- Job: the top edge of a welded oil tank, to which a removable cover is bolted and sealed.
- Datum: the tank's centre. The walls measure 570 x 280 mm outside and are 4 mm thick; the two front corners have a 5 mm inside radius.
- Cover bolts: 18 M8, on lines at x = ±312 and y = ±165 mm, seven along each long side and four along each end, evenly spaced. Nuts and 16 mm washers go underneath.
- Gasket on top: 12 mm wide, middle line 590 x 296 mm.
- Steel stop bars on top reach from 9 mm inside the bolt lines to 15 mm outside.
- Windings on a deck of 510 x 220 mm are lowered through it.
- Load: 0.3 bar in the tank. The filled transformer is hoisted by two lugs on the cover, 1,050 N each, and the tank then hangs on this edge. Hot oil inside, weather outside.
- 300 a year.

The pressure acts on about 590 x 296 mm, so it lifts the cover with 5.2 kN, or 290 N a bolt. At the ends the bolts stand 27 mm outside the wall. Over one 110 mm pitch of 5 mm plate that adds 290 × 27 / 458 = 17 MPa, which is little for S355. Hoisting pulls less in all, but close to the lugs. If one bolt on a long side, 25 mm outside the wall, took a lug's whole 1,050 N, its pull would spread at about 45° from the washer, over 16 + 2 × 25 = 66 mm of plate at the wall. That would add 1050 × 25 / 275 = 95 MPa, still far below the yield point of 355 MPa.

I cut the frame in one piece by laser, so there are no joints under the gasket, then weld it to the walls and paint it. The window is 562 x 272 mm, flush with the inner wall faces, so the frame covers the walls' top edges and the deck passes with 26 mm to spare on every side. The outline of 654 x 364 mm carries the stop bars to their full width. The overhang of 42 mm leaves 17 mm between washer and wall for the weld and a spanner. Holes are 9 mm.

CAD program (CadQuery, mm):

```python
"""Flange."""

import cadquery as cq

CLEAR = {4: 4.5, 6: 6.6, 8: 9, 10: 11, 12: 13.5}
TANK_L = 570
TANK_W = 280
WALL, PLATE, WALL_BEND = 4, 5, 5
FLANGE_LIP = 42
BOLT_X, BOLT_Y, BOLTS_ALONG, BOLTS_ACROSS = 312, 165, 7, 4


def grid(dx, dy, nx, ny):
    return [((i - (nx - 1) / 2) * dx, (j - (ny - 1) / 2) * dy) for j in range(ny) for i in range(nx)]


def border(x, y, nx, ny):
    return [(u, v) for u, v in grid(2 * x / (nx - 1), 2 * y / (ny - 1), nx, ny) if abs(u) > x - 1 or abs(v) > y - 1]


COVER_BOLTS = border(BOLT_X, BOLT_Y, BOLTS_ALONG, BOLTS_ACROSS)
length = TANK_L + 2 * FLANGE_LIP
width = TANK_W + 2 * FLANGE_LIP
t = PLATE
corner = 8
window = (TANK_L - 2 * WALL, TANK_W - 2 * WALL, WALL_BEND)
holes = COVER_BOLTS
d = CLEAR[8]

opening = (
    cq.Workplane("XY")
    .rect(window[0], window[1])
    .extrude(t)
    .edges("|Z")
    .fillet(window[2])
)

result = (
    cq.Workplane("XY")
    .rect(length, width)
    .extrude(t)
    .edges("|Z")
    .fillet(corner)
    .cut(opening)
    .cut(cq.Workplane("XY").pushPoints(holes).circle(d / 2).extrude(t))
)
```
